- Crosses a wooden game box and winds a cord that tilts the playing board.
- Datum: outer face of the right wall; minus runs into the box, 331 mm long outside, walls 7 mm.
- Bushes with 4 mm bores: the right one from +1 to -6.8, the left one from -323 to -330.8.
- The shaft goes in from the right, through a 9 mm hole, before the right bush is fitted.
- Coupler: 4 mm bore from +2, M3 set screw at +5.6, flexible part from +9.6, which must stay free.
- Cord: 0.8 mm, four turns round the shaft at -154. It pulls sideways with up to 48 N; the shaft may give 1 mm there.
- Torque: 0.2 N m.
- A 12 mm ball rolls underneath; the floor comes within 17 mm of the axis.
- Indoors, 20 a year.

The cord pulls almost at mid-span, so bending decides the size. An 8 mm steel bar over 324 mm gives about 55 N/mm and bends 0.9 mm under 48 N, at about 77 MPa. A 4 mm bar, which would need hardly any turning, would bend 14 mm. More than 8 mm is hard to pass through the 9 mm hole, and 8 mm leaves the ball 13 mm of height.

Stainless 303 bar is turned down to a 3.93 mm journal at each end. The shoulders locate the shaft between the bushes with 0.8 mm of end float in all, so it needs no clips. At the right the journal runs on to +9, through the bush and into the coupler, and stops short of the flexible part.

A flat 6.5 mm long at that end lies 1.5 mm from the axis. The set screw bears on it, so the torque does not rest on friction alone, and a burr from the screw cannot jam in the coupler's bore.

CAD program (build123d, mm):

```python
"""Side shaft."""

from build123d import *

BOX_L = 331
WOOD = 7                                    # thickness of the box walls
LEAD_IN = 0.3
SHAFT_D, JOURNAL_D, SHAFT_OUT, SHAFT_SHORT = 4, 3.93, 9, 1
SIDE_BAR = 8
FLAT_L, FLAT_DEEP = 6.5, 0.5
SHAFT_FLANGE_T = 1
END_PLAY = 0.3
NEAR_IN, FAR_IN = WOOD + END_PLAY, WOOD + SHAFT_FLANGE_T + END_PLAY     # from the walls' outer faces to the shaft's shoulders
span = BOX_L
middle = [(SIDE_BAR / 2 - LEAD_IN, 0), (SIDE_BAR / 2, LEAD_IN)]

low, near, far, journal = SHAFT_SHORT - span, -NEAR_IN, FAR_IN - span, JOURNAL_D / 2
with BuildPart() as shaft:
    with BuildSketch(Plane.XZ):
        Polygon((0, low), (journal - LEAD_IN, low), (journal, low + LEAD_IN), (journal, far), *[(r, far + inset) for r, inset in middle], *[(r, near - inset) for r, inset in reversed(middle)],
                (journal, near), (journal, SHAFT_OUT - LEAD_IN), (journal - LEAD_IN, SHAFT_OUT), (0, SHAFT_OUT), align=None)
    revolve(axis=Axis.Z)
    with Locations((SHAFT_D / 2 - FLAT_DEEP, 0, SHAFT_OUT)):
        Box(SHAFT_D, SHAFT_D, FLAT_L, align=(Align.MIN, Align.CENTER, Align.MAX), mode=Mode.SUBTRACT)

result = shaft.part
```
